Between an ear-muff cup and its soft cushion sits a hard ring, which is this part. It passes up to 15 N from cup to cushion, seals against the cup, and comes off by hand when the foam inside needs changing.

Datum: the plane of the cup's rim, an oval of 100 × 84 mm. Inside the rim, a lead-in that starts 0.25 mm wider all round tapers to a land of 96.2 × 80.2 mm, 0.6 to 1.8 mm deep. A groove 0.25 mm deeper follows, from 2.1 to 3 mm; there is room to 5 mm. The cup is ABS.

The cushion sticks to the other side. Its foot is 98 × 82 mm outside and 62 × 44 mm inside, with two 3 mm holes 80 mm apart on the long axis, through which it must breathe slowly into the cup. The ear may touch only soft parts. We can't strip undercuts deeper than 0.25 mm. Yearly: 600,000.

A snap that is opened by hand and still seals wants a tight lip and a small bead. In ABS, both come out of a two-plate injection mould that ejects in two steps.

The lip is 4.8 mm tall and 0.15 mm larger all round than the cup's land, so it seals by its own squeeze. The bead stands 0.2 mm proud of it and sits in the groove. It is low enough to strip, but only once the lip can bend inwards, and in the mould the lip has steel on both sides. So the steel round it must be a ring that first lifts the plate 7 mm, as the lip is 6.5 mm deep inside, and clears it of the core; pins then push the plate out of the ring. In use, the bead is meant to let go when the plate is pulled.

The visible edge is 3.5 mm high. Inside the lip the floor is only 1.8 mm thick, which saves weight, and its outer face is flat for the cushion's tape.

The opening is 67 × 49 mm, 2.5 mm back from the cushion's film all round, so the ear meets film first. Two 1 mm vents line up with the cushion's 3 mm holes and let its air out slowly.

The model, in CadQuery:

```python
"""Seal plate. Ring that carries the cushion and snaps into the cup; z = 0 on the face that meets the cup's rim."""

import cadquery as cq

CUP_H = 100
CUP_W = 84
RIM_WALL = 1.9
RIM_H = 5
PLATE_EDGE, PLATE_R = 3.5, 1
PLATE_WALL, LIP_T, ROOT_R = 1.8, 1.3, 0.6
LIP_FIT, BEAD = 0.15, 0.2  # the lip is drawn so far into the rim, and seals all round; its bead catches 0.35 behind the rim's land
EAR_H, EAR_W, EAR_CLEAR = 62, 44, 2.5  # ear opening; the plate's edge stands back behind the cushion
VENT_D = 1
VENT_PITCH = 80


def oval(height, width, z, grow=0):
    return cq.Workplane("XY", origin=(0, 0, z)).ellipse(width / 2 + grow, height / 2 + grow).val()


def oval_loft(height, width, *levels):
    """A drafted oval through levels of (z, grow)."""
    wires = [oval(height, width, z, grow) for z, grow in levels]
    return cq.Workplane(obj=cq.Solid.makeLoft(wires, True))


def rim_levels(bead, fit, height):
    """Lead-in, land and groove inside the cup's rim, or the plate's lip and bead that fill them."""
    return [(z, out + fit - RIM_WALL) for z, out in ((0, bead), (0.6, 0), (1.8, 0), (2.1, bead), (3, bead), (height, -0.1 - 2 * fit))]


def plate_blank():
    blank = oval_loft(CUP_H, CUP_W, (-PLATE_EDGE, -0.1), (0, 0))
    return blank.faces("<Z").edges().fillet(PLATE_R)


floor, lip, tip = PLATE_WALL - PLATE_EDGE, -RIM_WALL, RIM_H - 0.2
vents = (
    cq.Workplane("XY")
    .pushPoints([(0, -VENT_PITCH / 2), (0, VENT_PITCH / 2)])
    .circle(VENT_D / 2)
    .extrude(PLATE_EDGE, both=True)
)
plate = (
    plate_blank()
    .union(oval_loft(CUP_H, CUP_W, *rim_levels(BEAD, LIP_FIT, tip)))
    .cut(oval_loft(CUP_H, CUP_W, (floor, lip - LIP_T - 0.1), (tip, lip - LIP_T)))
    .cut(oval_loft(EAR_H, EAR_W, (-PLATE_EDGE, EAR_CLEAR), (floor, EAR_CLEAR + 0.1)))
    .edges()
    .filter(lambda e: abs(e.Center().z - floor) < 0.01)
    .fillet(ROOT_R)
    .cut(vents)
)

result = plate
```
